A robot's forearm tube has to be mounted on the joint that rolls it. Use the joint's flat output face as datum, with z toward the tube.

- Output face: 140 mm in diameter, with a 94 mm recess 4 mm deep. Twelve M6 threads, right through 10 mm of flange, on a 128 mm circle from 15° in 30° steps; two 6 mm dowels on the same circle at 0° and 180°.
- Screw heads inside the recess stand up to z = 8, within a 70 mm circle.
- Tube: drawn aluminium, 102 mm outside, 3 mm wall, starting at z = 10, with two 6 mm cross holes 25 mm from its end, at 0° and 180°.
- Three leads pass through the middle.
- Bending or twist up to 841 N m.
- The whole forearm must come off without disturbing the tube's own joint or opening the roll joint.

Make 100 a year.

The last requirement decides the layout: the screws must be reached from outside with the tube in place. On the 128 mm circle an M6 head reaches in to a radius of 59 mm, and the tube ends at 51, so 8 mm remains for a key. The forearm then comes off whole.

The part is turned from 6061 hollow bar. A collar 140 mm across and 10 mm thick takes twelve M6 x 20 screws, which leaves 10 mm of each in the joint's thread. Bending of 841 N m pulls the most loaded one with 2 × 841 000 / (12 × 64) = 2.2 kN. A 93.96 mm pilot, 3 mm high, centres it in the recess, and two reamed holes take the dowels. They are reamed in one pass with the joint's own, while the two flanges are screwed together and before the dowels go in, and the pair is marked: holes reamed apart wouldn't fit both dowels and the pilot at once.

On the other side a spigot of 95.6 mm, 50 mm long, is bonded into the drawn tube with a 0.2 mm glue line. At 841 N m the glue sees 2.3 MPa. Two 6 mm holes take the cross pins. The 87.6 mm bore clears the screw heads and the leads.

The model, in build123d:

```python
"""Forearm flange. Its screws stand outside the tube, so the forearm comes off whole.
Here the joint's output face is at z = -2, and the tube lies toward -z."""

import math
from dataclasses import dataclass
from build123d import *

CLEAR = {3: 3.4, 4: 4.5, 5: 5.5, 6: 6.6, 8: 9.0, 10: 11.0, 12: 13.5, 16: 17.5}
GAP = 1  # between a housing's neck and the piece that its output turns
LEAD = 0.5  # lead-in chamfers
SLIP = 0.02
BOND = 0.2
BAND = 1.0  # thickness of the rubber band over each circle of radial screws
BRAKE_LONG = 21
RING_THICK = 4
HEAD_THICK = 1.6
SHIELD_THICK, SPIGOT, GEAR_ROOM = 9, 2, 4  # end shield, its pilots, and the room behind the gear
CARRIER_TOP = 5
BOARD_LIFT = 3


@dataclass(frozen=True)
class Size:
    """One size of joint. z runs from the neck's end face toward the cap, x toward the branch."""

    name: str
    r: float  # barrel radius
    duct: float  # the barrel is drawn out so far, away from the branch
    neck: float  # neck face to the branch's axis
    branch: float  # joint axis to the branch's face
    crown: float  # branch axis to the top of the cap
    step: float  # neck face to the barrel
    seam: float  # branch axis to the cap's seam
    round: float  # radius of the cap's edge
    wall: float
    cap_screw: int
    socket_r: float  # bore that takes the next output flange
    socket: float  # its depth
    radial: tuple  # size, length and number of the countersunk screws round it, which carry torque and bending
    dowel: tuple  # size, length and draw thread of the one pin that clocks it
    seat_r: float  # output bearing
    race_r: float  # its rollers' circle
    seal_r: float
    bearing_z: float
    gear_z: float
    shoulder: float
    motor_z: float
    gear_r: float  # the motor casing's skirt round the gear
    spline_r: float
    casing_flange: float
    flex_r: float
    boss_r: float  # the flexspline's boss, as in the gear's catalogue
    boss_thick: float  # it is tapped through
    gear_screw: tuple  # size, length, circle radius; grade 12.9, they carry the torque by friction, also when the brake shuts at speed
    output_screw: tuple  # size, length, circle radius and number; grade 12.9, they carry the working torque by friction
    output_washer: tuple  # bore, outside and thickness of the hardened washer, ISO 7092, that keeps each head out of the aluminium, if it needs one
    gear_dowel: tuple  # size and length of the one between the gear screws that keys gear and motor casing to the housing
    output_dowel: tuple  # size, length and radius of the two that key the flange to the bearing when the brake shuts at speed
    boss_dowel: tuple  # the same of the two that key the flexspline's boss to the bearing
    tie_screw: tuple  # size, length, circle radius
    casing_r: float
    stator_r: float
    rotor_r: float
    stack: float
    journal: float
    tube: tuple  # outside and wall of the cable tube
    steady: tuple  # bore, outside and name of the ball bearing at its far end
    brake_r: float
    brake_screw: int
    carrier_r: float
    post_r: float
    board_r: float
    wire: float  # diameter of each 48 V core
    phase: float  # diameter of each of the motor's cores
    phase_pitch: float  # where they leave the casing
    ratio: int
    rated: float  # the gear's highest mean torque, which the motor gives through it at 80 %
    peak: float  # the gear's limit for speeding up and braking
    speed: float

    neck_r = property(lambda s: s.r - 1)
    band_r = property(lambda s: s.neck_r - BAND)
    top = property(lambda s: s.neck + s.crown)
    ring_r = property(lambda s: s.gear_r + 0.5)
    ring_end = property(lambda s: s.shoulder + 2.5 * s.gear_screw[0] + 1)
    pilot_r = property(lambda s: s.tube[0] / 2 + 3.5)
    disc_z = property(lambda s: s.bearing_z - s.output_screw[0] - 2)
    web_z = property(lambda s: 2 - GAP - (s.socket - s.radial[0]) / 2)
    flex_z = property(lambda s: s.gear_z - SPIGOT)
    casing_z = property(lambda s: s.shoulder - s.casing_flange)
    gear_end = property(lambda s: s.motor_z - GEAR_ROOM)
    wave_z = property(lambda s: s.gear_end - round(0.3 * s.flex_r))
    stator_z = property(lambda s: s.motor_z + 14)
    casing_end = property(lambda s: s.stator_z + s.stack + 9)
    brake_z = property(lambda s: s.casing_end + SHIELD_THICK)
    carrier_z = property(lambda s: s.brake_z - SPIGOT)
    tie_z = property(lambda s: s.carrier_z - s.tie_screw[1] + 2 * s.tie_screw[0])
    ring_z = property(lambda s: s.brake_z + BRAKE_LONG + 1)
    outer_ring_z = property(lambda s: s.ring_z + RING_THICK + 0.5)
    head_z = property(lambda s: s.outer_ring_z + RING_THICK + 0.9)
    plate_z = property(lambda s: s.head_z + HEAD_THICK)
    carrier_end = property(lambda s: s.plate_z + CARRIER_TOP)
    board_z = property(lambda s: s.carrier_end + BOARD_LIFT)
    carrier_bore = property(lambda s: s.brake_r + 0.5)
    bore_r = property(lambda s: s.tube[0] / 2 - s.tube[1])
    tube_foot_r = property(lambda s: s.tube[0] / 2 - 0.5)
    lug_in = property(lambda s: 2 * s.cap_screw + 0.5)


MEDIUM = Size("Medium", r=82, duct=26, neck=88, branch=96, crown=118, step=33, seam=80, round=8, wall=5, cap_screw=4,
              socket_r=74, socket=13, radial=(5, 16, 16), dowel=(6, 14, 4), seat_r=76, race_r=60, seal_r=70,
              bearing_z=14, gear_z=30, shoulder=37, motor_z=76, gear_r=65, spline_r=58, casing_flange=3, flex_r=51, boss_r=32, boss_thick=15,
              gear_screw=(5, 35, 70.5), output_screw=(10, 40, 25, 8), output_washer=(10.5, 18, 1.6), gear_dowel=(5, 16), output_dowel=(5, 16, 41), boss_dowel=(6, 16, 27.5),
              tie_screw=(5, 65, 59.5), casing_r=54.5, stator_r=49, rotor_r=31, stack=38, journal=35, tube=(26, 2.5), steady=(25, 32, "6705"),
              brake_r=43, brake_screw=4, carrier_r=49.5, post_r=55, board_r=62, wire=5, phase=4.2, phase_pitch=6.5, ratio=160, rated=586, peak=841, speed=100)


@dataclass(frozen=True)
class Coupling:
    """The face on which a joint is screwed to what it turns; z as in its Size."""

    size: Size
    r: float
    z: float
    pilot_r: float
    screw: tuple  # size, length, circle radius, number
    dowel: tuple  # two between the screws


ROLL_END = Coupling(MEDIUM, r=70, z=-2, pilot_r=47, screw=(6, 20, 64, 12), dowel=(6, 16))
COUPLING_PILOT = 3
FORE_D = 102
TUBE_WALL, TUBE_SEAT, SEAT_WALL, CROSS_PIN = 3, 50, 4, (6, 8)  # the tube is bonded on the spigot and pinned flush
FOREARM_COLLAR = 12
DOWN = (Align.CENTER, Align.CENTER, Align.MAX)


def section(points):
    """Half section (radius, z) of a round piece."""
    with BuildSketch(Plane.XZ) as sketch:
        Polygon(*points, align=None)
    return sketch.sketch


def circle_of(radius, angles, z=0):
    """Places on a circle: a list of angles, or a number of even steps that begin half a step from +x."""
    angles = [(k + 0.5) * 360 / angles for k in range(angles)] if isinstance(angles, int) else angles
    return [Pos(radius * math.cos(math.radians(a)), radius * math.sin(math.radians(a)), z) for a in angles]


def facing(origin, way):
    """A place whose z points the given way."""
    return Plane(origin, z_dir=way).location


def holes(places, d, depth):
    """Holes that go from each place along its -z."""
    with Locations(*places):
        Cylinder(d / 2, depth, align=DOWN, mode=Mode.SUBTRACT)


def coupling_screws(c, z):
    return circle_of(c.screw[2], c.screw[3], z)


def coupling_dowels(c, z):
    return circle_of(c.screw[2], (0, 180), z)


def coupling_pilot(c, bore, z):
    """The boss, on a face at z, that centres a piece in a face flange: from its bore to its root."""
    pilot = c.pilot_r - SLIP
    return [(bore, z + COUPLING_PILOT), (pilot - LEAD, z + COUPLING_PILOT), (pilot, z + COUPLING_PILOT - LEAD), (pilot, z)]


def tube_seat(d, z):
    """The spigot on which a tube is bonded, from its shoulder at z to its bore."""
    seat = d / 2 - TUBE_WALL - BOND
    return [(seat, z), (seat, z + TUBE_SEAT - 1), (seat - 1, z + TUBE_SEAT), (seat - SEAT_WALL, z + TUBE_SEAT)]


def cross_pins(d, z, way=1):
    """Two pins in the middle of a seat whose shoulder is at z. They clock the flange while the glue sets, and keep it from coming off if the glue should fail.
    They can't carry the full twist: at 841 N m each would press on the tube's wall with 490 MPa."""
    return [facing((side * d / 2, 0, z + way * TUBE_SEAT / 2), (side, 0, 0)) for side in (-1, 1)]


PIN_WAY = TUBE_WALL + BOND + SEAT_WALL + 1


def forearm_flange_section():
    c, seat = ROLL_END, [(r, -z) for r, z in tube_seat(FORE_D, FOREARM_COLLAR)]
    return [*seat[::-1], (c.r - LEAD, -FOREARM_COLLAR), (c.r, LEAD - FOREARM_COLLAR), (c.r, c.z), *coupling_pilot(c, seat[-1][0], c.z)[::-1]]


c = ROLL_END
with BuildPart() as flange:
    revolve(section(forearm_flange_section()), Axis.Z)
    holes(coupling_screws(c, c.z), CLEAR[c.screw[0]], FOREARM_COLLAR + c.z)
    holes(coupling_dowels(c, c.z), c.dowel[0], FOREARM_COLLAR + c.z)
    holes(cross_pins(FORE_D, -FOREARM_COLLAR, -1), CROSS_PIN[0], PIN_WAY)

result = flange.part
```
